We need the body of a mixing shaft that somebody lifts out and hoses down every evening, so keep this piece under 7 kg.

Rear end: a drive claw with a spigot of 53.4 mm, 24 mm long up to its shoulder. Front end: a journal of 53.4 mm that enters 25 mm. From the claw's shoulder to this piece's front end is 990 mm. Both are welded in. Seventeen paddles, 8 mm thick, are welded along it, and their tips run 7 mm from a rubber wall of 198 mm bore.

The shaft carries 282 N m. A jammed stone can push it sideways with 3.1 kN halfway between its supports, which are 1,112 mm apart. It runs in wet, abrasive mortar. Yearly need: 300.

Sideways load decides this piece, and a tube answers it with the least weight. I choose 60 x 4 mm in S355, 5.5 kg at 990 mm long; a solid 40 mm bar would weigh 9.8 kg and be less stiff.

With 3.1 kN at mid-span the bending moment is about 860 N m, which gives 93 MPa. The tube bends by 1.5 mm, well inside the paddles' 7 mm.

Stock tube isn't true inside, so both ends are bored to 53.5 mm, 25 mm deep. The claw and journal then sit in line before welding, and the claw's spigot stops on its shoulder with 1 mm left at the bottom. The bored ends are the weakest in torsion, at 18 MPa.

The tube is sawn and bored, then straightened after the paddles are welded on, since their heat pulls it. Paint follows.

The model, in OpenSCAD:

```openscad
// Mixing core. Both ends are bored for their plugs.

$fn = 96;

shaft_d = 60;
shaft_wall = 4;
shaft_rear = -500;
shaft_front = -1490;
seat_d = 53.5;
seat_l = 25;

shaft_l = shaft_rear - shaft_front;

eps = 0.01;

module mixing_core() {
    difference() {
        cylinder(d = shaft_d, h = shaft_l);

        translate([0, 0, -eps])
            cylinder(d = shaft_d - 2 * shaft_wall, h = shaft_l + 2 * eps);

        translate([0, 0, shaft_l - seat_l])
            cylinder(d = seat_d, h = seat_l + eps);

        translate([0, 0, -eps])
            cylinder(d = seat_d, h = seat_l + eps);
    }
}

mixing_core();
```
